- The long rear end of a desk pen, and the knob that fills it. Datum: its joint with the barrel, tail's tip positive.
- Barrel: 10.4 mm across; the tail tightens on its end face.
- Bush: a collar 9 mm across and 1.2 mm high, then a male M8 × 0.5 thread up to 8.
- Drive nut: cemented in. Its shank, from 10 to 20, is 6.9 mm across and tapers 0.55° a side. The rear end has a cross slot 1.6 mm wide and 3.1 mm deep.
- Rod: 4.2 mm across, reaches 33, and needs 3 mm more for the thread's timing.
- Finger torque: 0.15 N m.
- The tail may be up to 106 mm long, light, and without a mould line along its polished side.
- 10,000 a year.

A line along the side is ruled out, so the ABS tail is moulded on end and parted at the joint. Everything inside then has to draw off one core, and only the thread is tapped afterwards.

The outside runs from 10.4 mm in a smooth curve to a rounded tip 2.4 mm across, 86 mm away. The core follows it: 4.6 mm at 37, where the rod has its spare room, then down to 2.4 mm at 58. That leaves about 1 mm of wall from 37 to 58 and saves weight.

The nut's seat has the shank's own taper with 0.02 mm a side for cement. Two keys, 1.4 mm wide and 3 mm long, stand at its floor and enter the nut's slot. Without help from the cement, each would carry about 25 N at 0.15 N m, some 10 MPa.

A recess 9.2 mm across hides the bush's collar, so the rim closes on the barrel itself.

The model, in OpenSCAD:

```openscad
// Tail.

$fn = 96;

PLAY = 0.2;  // running fit
GLUE = 0.04;  // cemented fit
DRAFT = 0.55;  // mould draft
DRILL_POINT = 0.3;  // point per diameter
TAIL_AT = 104;
PEN_L = 190;
FINE = 0.5;
SEAM_D = 10.4;
ROD_D = 4.2;
BUSH_M = 8;
BUSH_OUT = 8;
BUSH_COLLAR = 9;  // seats on the barrel; the opened tail bares its spanner flats
BUSH_COLLAR_T = 1.2;
NUT_AT = 96;
NUT_L = 28;
NUT_SHANK = 6.9;
NUT_IN = 10;
KEY_W = 1.4;  // two keys in the tail drive the nut
KEY_L = 3;
TAIL_ROWS = [[9.1, 17], [6.6, 37], [4.7, 57]];  // diameter, distance from the seam
TIP_D = 2.4;
TAIL_BORES = [[4.6, 37], [2.4, 58]];  // leaves the rod the 3 mm that the thread's timing needs
TAIL_L = PEN_L - TAIL_AT;
NUT_BORE = ROD_D + PLAY;
NUT_SEAT = NUT_AT + NUT_L - NUT_IN - TAIL_AT;

eps = 0.01;
steps = 24;  // segments per span of the side and in the tip's arc

// Chord length along the points p up to point i.
function chord(p, i) = i == 0 ? 0 : chord(p, i - 1) + norm(p[i] - p[i - 1]);

// Divided difference of the points i to j at the parameters t.
function divided(p, t, i, j) =
    i == j ? p[i] : (divided(p, t, i + 1, j) - divided(p, t, i, j - 1)) / (t[j] - t[i]);

// Tangent at end a of the cubic through the four points a, b, c, d.
function end_tangent(p, t, a, b, c, d) =
    divided(p, t, min(a, b), max(a, b))
    + divided(p, t, min(a, c), max(a, c)) * (t[a] - t[b])
    + divided(p, t, min(a, d), max(a, d)) * (t[a] - t[b]) * (t[a] - t[c]);

// Relaxes the inner tangents m until the curvature is continuous.
function relax(p, t, m, n = 50) =
    n == 0 ? m : relax(p, t, [
        for (i = [0 : len(p) - 1])
            if (i == 0 || i == len(p) - 1) m[i]
            else
                let (g = t[i] - t[i - 1], h = t[i + 1] - t[i])
                (3 * (h * divided(p, t, i - 1, i) + g * divided(p, t, i, i + 1))
                    - h * m[i - 1] - g * m[i + 1]) / (2 * (g + h))
    ], n - 1);

// Point at u = 0..1 on the cubic from a to b, with end tangents da and db.
function hermite(a, b, da, db, u) =
    (2 * pow(u, 3) - 3 * pow(u, 2) + 1) * a
    + (pow(u, 3) - 2 * pow(u, 2) + u) * da
    + (3 * pow(u, 2) - 2 * pow(u, 3)) * b
    + (pow(u, 3) - pow(u, 2)) * db;

// Smooth cubic spline through four or more points.
function spline(p) =
    let (
        e = len(p) - 1,
        t = [for (i = [0 : e]) chord(p, i)],
        first = end_tangent(p, t, 0, 1, 2, 3),
        last = end_tangent(p, t, e, e - 1, e - 2, e - 3),
        m = relax(p, t, [for (i = [0 : e]) i == 0 ? first : i == e ? last : [0, 0]])
    )
    [
        p[0],
        for (i = [0 : e - 1], k = [1 : steps])
            let (h = t[i + 1] - t[i])
            hermite(p[i], p[i + 1], h * m[i], h * m[i + 1], k / steps)
    ];

// Revolves a half section through (diameter, z) points about Z.
module half(points) {
    rotate_extrude() polygon([for (p = points) [p[0] / 2, p[1]]]);
}

// Blind tapped hole that ends in the drill's point.
module tapped(m, drill, thread_depth, drill_depth) {
    half([
        [0, 0], [m, 0], [m, thread_depth], [drill, thread_depth],
        [drill, drill_depth], [0, drill_depth + DRILL_POINT * drill]
    ]);
}

room = BUSH_COLLAR + PLAY;
depth = BUSH_COLLAR_T + PLAY;
tip_r = TIP_D / 2;
side = [
    [SEAM_D / 2, 0],
    for (row = TAIL_ROWS) [row[0] / 2, row[1]],
    [tip_r, TAIL_L - tip_r]
];

module body() {
    rotate_extrude() polygon([
        [0, 0],
        each spline(side),
        for (k = [1 : steps])
            let (a = 90 * k / steps)
            [tip_r * cos(a), TAIL_L - tip_r + tip_r * sin(a)]
    ]);
}

module collar() {
    half([[0, -eps], [room, -eps], [room, depth], [0, depth + DRILL_POINT * room]]);
}

module seat() {
    r = (NUT_SHANK + GLUE) / 2;
    translate([0, 0, NUT_SEAT])
        cylinder(h = NUT_IN, r1 = r, r2 = r - NUT_IN * tan(DRAFT));
}

module keys() {
    translate([0, 0, NUT_SEAT + NUT_IN])
        cube([KEY_W, NUT_SHANK, 2 * KEY_L], center = true);
}

module bore() {
    half([[0, 0], [NUT_BORE + 1, 0], each TAIL_BORES, [0, TAIL_BORES[1][1]]]);
}

difference() {
    body();
    collar();  // hides the bush's collar
    tapped(BUSH_M, BUSH_M - FINE, BUSH_OUT + 0.8, NUT_SEAT);

    // the nut's seat, with two keys left standing at its floor
    difference() {
        seat();
        keys();
    }
    bore();
}
```
